The moving top frame of a 1,000 kg motion platform has a steel hub in its middle, 180 mm across flats with an 80 mm bore. Three radial members join this hub to the frame's cross beams.

- Datum: the frame's centre. The hub's flat is 90 mm out, 104 mm wide and 50 mm high.
- The cross beam's upright inner face is 430 mm out, parallel to the flat and also 50 mm high. The beam is a hollow section with 8 mm outer corners, so the middle 34 mm of that height is flat.
- Both ends are welded, and the upper and lower faces must be level with hub and beam.
- If a payload rests on the hub at 1.5 g, each member carries 4.9 kN downward at its hub end.
- The frame moves, so its mass counts.
- Indoor use, painted.
- Make 30 a year.

The gap between hub and cross beam is 430 − 90 = 340 mm, and both faces are square to the member. A piece of rectangular hollow section with two straight saw cuts fits it. At the beam, its upper and lower walls face the rounded corners, across a gap that opens from 1 mm at the wall's inside to 8 mm at its outside. These two walls carry the bending, so the weld must fill both grooves over the full width, flush with the faces.

I use S235 tube, 100 × 50 × 4 mm, laid flat. It matches the 50 mm height and lands on the 104 mm hub flat with 2 mm to spare at each side for the weld. Taken as a cantilever from the cross beam, it sees 4.9 kN × 340 mm = 1.67 kN m. With a section modulus of about 18,000 mm³ that is 93 MPa, well under the 235 MPa yield.

A solid bar of the same outline would weigh about four and a half times as much. The welds close both ends, so a 6 mm hole in the underside vents the tube.

CAD program (build123d, mm):

```python
"""Top spoke. It lies along x with its underside toward -z; the origin is the middle of the tube, 260 mm out from the frame's centre."""

from collections import namedtuple
from math import radians, tan
from build123d import *

VENT = 6  # every closed tube has one underneath
TOP_W, TOP_H, TOP_WALL, TOP_R = 100, 50, 4, 8
CROSS_OUT = 530  # middle to the outer face of a cross beam
HUB_AF = 180
SLEEVE_D = 30
UPWARD = (Align.CENTER, Align.CENTER, Align.MIN)
Tube = namedtuple("Tube", "w h wall r length mitre sleeves", defaults=((),))
TOP_SECTION = (TOP_W, TOP_H, TOP_WALL, TOP_R)
TOP_SPOKE = Tube(*TOP_SECTION, CROSS_OUT - TOP_W - HUB_AF / 2, 0)
tube = TOP_SPOKE

with BuildPart() as part:
    with BuildSketch(Plane.YZ):
        RectangleRounded(tube.w, tube.h, tube.r)
        RectangleRounded(tube.w - 2 * tube.wall, tube.h - 2 * tube.wall, tube.r - tube.wall, mode=Mode.SUBTRACT)
    extrude(amount=tube.length / 2 + tube.w, both=True)
    for end in (1, -1):
        split(bisect_by=Plane((end * tube.length / 2, 0, 0), z_dir=(end, -tan(radians(tube.mitre)), 0)), keep=Keep.BOTTOM)
    with Locations((0, 0, -tube.h / 2)):
        Cylinder(VENT / 2, tube.wall, align=UPWARD, mode=Mode.SUBTRACT)
    for x in tube.sleeves:
        with Locations((x, 0)):
            Hole(SLEEVE_D / 2)

result = part.part
```
